A NEMA 17 stepper (0.5 N m, pilot 22 mm, M3 threads on a 31 mm square, shaft 20 long) must stand in line above a lead screw whose end rises 11 mm out of a flat cap. The two are joined by an Oldham coupling 16 in diameter and 18 long: two 7 mm hubs with a 4 mm disc between, the lower hub flush with the screw's end, and a set screw in each that has to be reached from the +x side. A thin hood surrounds the assembly, its inner faces at x = -38.5 and 28.5 and y = -22.5 and 21.5 from the screw's axis, and is to be fixed at the +y face. 300 a year; M3 screws come up through the cap on the motor's square.

The coupling fixes the height. Its upper hub starts at 11 + 4 = 15 mm above the cap, and the motor's shaft is 20 long. A stool of 35 mm would bring the shaft right through that hub but leave no gap: the shaft's end would stand at 35 - 20 = 15 mm, on the disc's face, and a shaft slightly over length would press on the disc, which has to slide freely. The stool is therefore 35.5 mm high, which leaves 0.5 mm there and still 6.5 mm of shaft in the hub.

The stool is a 43 mm square block of 6061, milled. A 22 mm bore from top to bottom centres the motor's pilot and leaves 3 mm round the coupling. Four 3.4 mm holes let long M3 screws clamp cap, stool and motor together.

The set screws lie 7.5 and 18.5 mm above the cap. One 17 mm window in the +x side, centred at 13, reaches both. The +y face lies 21.5 from the axis, so the hood bears flat on it, and two M4 threads 20 mm apart hold the hood there.

The part in FreeCAD (millimetres):

```python
"""Motor stool."""

import FreeCAD as App
import Part
from FreeCAD import Vector

NEMA17_HOLES = 31
NEMA17_PILOT = 22
STOOL_W = 43
STOOL_H = 35.5  # keeps the motor's shaft 0.5 off the coupling's disc
COUPLING_L = 18
COUPLING_Z = 4
X, Y, Z = Vector(1, 0, 0), Vector(0, 1, 0), Vector(0, 0, 1)
CLEAR = {3: 3.4, 4: 4.5, 5: 5.5, 6: 6.6, 8: 9}
LEAD_IN = 0.4  # chamfer of fitted bores


def holes(at, out, d, depth, lead_in=0):
    """Equal holes that start at points on a face whose outward normal is `out`."""
    cutters = []
    for p in at:
        cutters.append(Part.makeCylinder(d / 2, depth, Vector(p), -out))
        if lead_in:
            cutters.append(Part.makeCone(d / 2 + lead_in, d / 2, lead_in, Vector(p), -out))
    return cutters


def row(count, pitch):
    """Evenly spaced about 0."""
    return [(k - (count - 1) / 2) * pitch for k in range(count)]


def corners(across, along):
    return [(x, y) for x in row(2, across) for y in row(2, along)]


def level(points, z):
    return [(x, y, z) for x, y in points]


STOOL_BORE = holes([(0, 0, STOOL_H)], Z, NEMA17_PILOT, STOOL_H, LEAD_IN)
STOOL_HOLES = holes(level(corners(NEMA17_HOLES, NEMA17_HOLES), STOOL_H), Z, CLEAR[3], STOOL_H)
STOOL_WINDOW = holes([(STOOL_W / 2, 0, COUPLING_Z + COUPLING_L / 2)], X, 17, STOOL_W / 2 - 5)
STOOL_TAPS = holes([(0, STOOL_W / 2, 17.5 + z) for z in row(2, 20)], Y, 4, 11.5)  # at the hood's holes

stool = Part.makeBox(STOOL_W, STOOL_W, STOOL_H, Vector(-STOOL_W / 2, -STOOL_W / 2, 0))
upright = [e for e in stool.Edges if e.BoundBox.ZLength > STOOL_H / 2]
stool = stool.makeFillet(4, upright)

for cutter in STOOL_BORE + STOOL_HOLES + STOOL_WINDOW + STOOL_TAPS:
    stool = stool.cut(cutter)

result = stool.removeSplitter()
Part.show(result)
```
